Design the lid of a chest-worn pack. Datum: centre of the 210 x 200 mm backplate's inner face, on which the lid sits; x across, y up, z outward. Height limit 35 mm.

M3 screws come through the plate at (±96, ±91). Cable noses leave at the right edge, tops at z = 20.5: 13 mm wide at y = -6, 18 and 42, 21 mm at y = 66. Left edge: USB port, 12 x 10.8 mm, at y = -36.9, z = 9.4. Lower edge: M8 charge socket at x = 76, z = 16. Rocker switch, 19 x 12.7 mm, at (34, -87), safe from knocks. Straps, 25 mm wide and 1.5 mm thick, lie on the plate and pass both y edges at x = ±62. Four 12 mm servo tubes, level with the noses, lie in open cradles at x = 14.5, tops at z = 18.5. Battery, 85 x 42 mm, at (57, -48.5), top at z = 24.5. Status lamp at (-46.5, -31).

It bears a 100 N hand and spilled drinks; the electronics need air. 20 a year.

At 20 a year, with openings in every wall, this is a job for sintered PA12: no tool, and no draft. Walls are 2 mm and the lid stands 30 mm high.

A 2 mm face of this size would sag under 100 N. Ribs 4.5 mm deep cross it at x = -40 and 60, the second with a gap over the battery, and a third at x = 14.5 runs over the servos only. A 5 mm post near the middle, at (9, -21.5), reaches down to the plate and carries the load there. The rib at x = 14.5 also has teeth that end 0.6 mm above the servo tubes, so these can't leave their cradles.

Spills decide where the air goes. The face is shut but for the cut-out that the switch fills, and 17 slots of 16 x 2 mm are in the lower wall, which looks down when worn. The lamp shines through a skin thinned to 0.8 mm, so it needs no hole.

The upper wall's two strap openings, 27 x 2.1 mm, look up when worn, and the strap alone would leave 0.6 mm open above it and 1 mm at each side. So a strip of soft closed-cell foam, 31 mm long, 10 mm high and 4 mm thick, is glued inside the wall across each. It stands 2 mm past the rim, so that the screws squeeze it by 2 mm on the plate and 3.5 mm on the strap, and it closes round the strap's edges. The lower wall's two openings look down and need none.

The switch sits in a well 5.2 mm deep, with its rocker just below the face. Threaded inserts in corner bosses take the screws.

The part in CadQuery (millimetres):

```python
"""Cover. The face is shut against spills. The vents are in the wall that looks down when the pack is worn, below boards and battery."""

import math
import cadquery as cq

WEB_T = 1.5
PACK_L, PACK_W, PACK_H, PACK_CORNER, PACK_EDGE = 210, 200, 33, 10, 4
PLATE_T, WALL = 3, 2
COVER_SCREWS = [(x, y) for x in (-96, 96) for y in (-91, 91)]
CLEAR_M3 = 3.4
INSERT_D = 4
INSERT_L = 4
BOSS_D = 8
STRAP_W = 25
STRAP_X = 62
SWITCH_AT, SWITCH_WELL, SWITCH_CUT = (34, -87), 5.2, (19.2, 12.9)
JACK_X, JACK_Z, JACK_WELL = 76, 19, 2
VENT_L, VENT_W, VENT_PITCH, VENT_COUNT, VENT_Z = 16, 2, 5, 17, 16
LAMP_D = 5
LAMP_SKIN = 0.8
POST_AT, POST_D, COVER_RIB_XS, COVER_RIB_H = (9, -21.5), 5, (-40, 60), 4.5
CASE_H = 20
SERVO_TUBE = 12
DRIVES = ("thumb", "index", "middle", "ring")
DRIVE_X, DRIVE_Y, DRIVE_PITCH, TWIN_PITCH = -89.5, -6, 24, 8
BASE_T = 2.5
PRINT_PLAY = 0.6
CRADLE_X = 104
AXIS_Z = BASE_T + CASE_H / 2
NOSE_W = 13
NOSE_H = 16
NOSE_R = 3
BOARD_T = 1.6
CONTROLLER_AT = (-96.5, -75)
NUT_H = 2.4
USB_Y = 38.1
USB_W = 12
USB_H = 10.8
LED_AT = (50, 44)
BATTERY_AT, BATTERY = (57, -48.5), (85, 42, 23)
LOW = (True, True, False)

high, top = PACK_H - PLATE_T, PACK_H - PLATE_T - WALL
room = (
    cq.Workplane("XY")
    .box(PACK_L - 2 * WALL, PACK_W - 2 * WALL, top, centered=LOW)
    .edges("|Z").fillet(PACK_CORNER - WALL)
    .faces(">Z").edges().fillet(PACK_EDGE - WALL)
)
room = room.cut(cq.Workplane("XY").pushPoints(COVER_SCREWS).circle(BOSS_D / 2 + 0.5).extrude(top))
for x, y in COVER_SCREWS:
    room = room.cut(cq.Workplane("XY", origin=(x + math.copysign(5, x), y, 0)).box(10, WALL, top, centered=LOW))
room = room.cut(
    cq.Workplane("XY", origin=(DRIVE_X + CRADLE_X, DRIVE_Y - DRIVE_PITCH / 2, top - COVER_RIB_H))
    .box(WALL, PACK_W, top, centered=(True, False, False))
)
room = room.cut(
    cq.Workplane("XY", origin=(0, 0, AXIS_Z + SERVO_TUBE / 2 + PRINT_PLAY))
    .pushPoints([(DRIVE_X + CRADLE_X, DRIVE_Y + i * DRIVE_PITCH) for i in range(len(DRIVES))])
    .box(WALL, SERVO_TUBE, top, centered=LOW)
)  # teeth that keep the servos in their cradles
room = room.cut(
    cq.Workplane("XY", origin=(0, DRIVE_Y - DRIVE_PITCH / 2, top - 2.5)).box(PACK_L, WALL, top, centered=LOW)
)
room = room.cut(
    cq.Workplane("XY", origin=(0, 0, top - COVER_RIB_H))
    .pushPoints([(x, 0) for x in COVER_RIB_XS])
    .box(WALL, PACK_W, top, centered=LOW)
)
room = room.union(
    cq.Workplane("XY", origin=(*BATTERY_AT, 0)).box(BATTERY[0] + 2, BATTERY[1] + 2, top, centered=LOW)
)  # no rib over the battery
room = room.cut(
    cq.Workplane("XY", origin=(*POST_AT, 0)).circle(POST_D / 2).extrude(top)
)  # stands on the backplate when the cover is leant on
room = room.cut(
    cq.Workplane("XY", origin=(*SWITCH_AT, high - SWITCH_WELL - WALL)).box(28, 22, top, centered=LOW)
)
room = room.cut(
    cq.Workplane("XZ", origin=(JACK_X, WALL - PACK_W / 2, JACK_Z - PLATE_T)).circle(8.5).extrude(JACK_WELL, both=True)
)

part = (
    cq.Workplane("XY")
    .box(PACK_L, PACK_W, high, centered=LOW)
    .edges("|Z").fillet(PACK_CORNER)
    .faces(">Z").edges().fillet(PACK_EDGE)
    .cut(room)
)
part = part.cut(cq.Workplane("XY").pushPoints(COVER_SCREWS).circle(INSERT_D / 2).extrude(INSERT_L))
part = part.cut(cq.Workplane("XY").pushPoints(COVER_SCREWS).circle(CLEAR_M3 / 2).extrude(INSERT_L + 3))
for i, drive in enumerate(DRIVES):
    part = part.cut(
        cq.Workplane("XY")
        .box(WALL, NOSE_W + PRINT_PLAY + TWIN_PITCH * (drive == "ring"), 2 * AXIS_Z + NOSE_H + PRINT_PLAY)
        .edges("|X").fillet(NOSE_R)
        .translate(((PACK_L - WALL) / 2, DRIVE_Y + i * DRIVE_PITCH, 0))
    )
part = part.cut(
    cq.Workplane("XY")
    .rarray(2 * STRAP_X, PACK_W - WALL, 2, 2)
    .box(STRAP_W + 2, WALL, WEB_T + PRINT_PLAY, centered=LOW)
)  # foam glued inside closes the upper two round the straps
part = part.cut(
    cq.Workplane("XY")
    .box(WALL, USB_W + 2, USB_H + 2)
    .edges("|X").fillet(1.5)
    .translate(((WALL - PACK_L) / 2, CONTROLLER_AT[1] + USB_Y, NUT_H + BOARD_T + USB_H / 2))
)
part = part.cut(
    cq.Workplane("XY")
    .box(24, 17, SWITCH_WELL, centered=LOW)
    .edges("|Z").fillet(1.5)
    .translate((*SWITCH_AT, high - SWITCH_WELL))
)
part = part.cut(
    cq.Workplane("XY", origin=(*SWITCH_AT, high)).rect(*SWITCH_CUT).extrude(-SWITCH_WELL - WALL)
)
part = part.cut(
    cq.Workplane("XY", origin=(CONTROLLER_AT[0] + LED_AT[0], CONTROLLER_AT[1] + LED_AT[1], top))
    .circle(LAMP_D / 2)
    .extrude(WALL - LAMP_SKIN)
)  # the lamp shines through this skin
part = part.cut(
    cq.Workplane("XZ", origin=(0, -PACK_W / 2, VENT_Z - PLATE_T))
    .rarray(VENT_PITCH, 1, VENT_COUNT, 1)
    .slot2D(VENT_L, VENT_W, 90)
    .extrude(-WALL)
)
part = (
    part.copyWorkplane(cq.Workplane("XZ", origin=(0, -PACK_W / 2, 0)))
    .pushPoints([(JACK_X, JACK_Z - PLATE_T)])
    .cboreHole(2 * 4.15, 2 * 6.5, JACK_WELL, JACK_WELL + WALL)
)

result = part
```
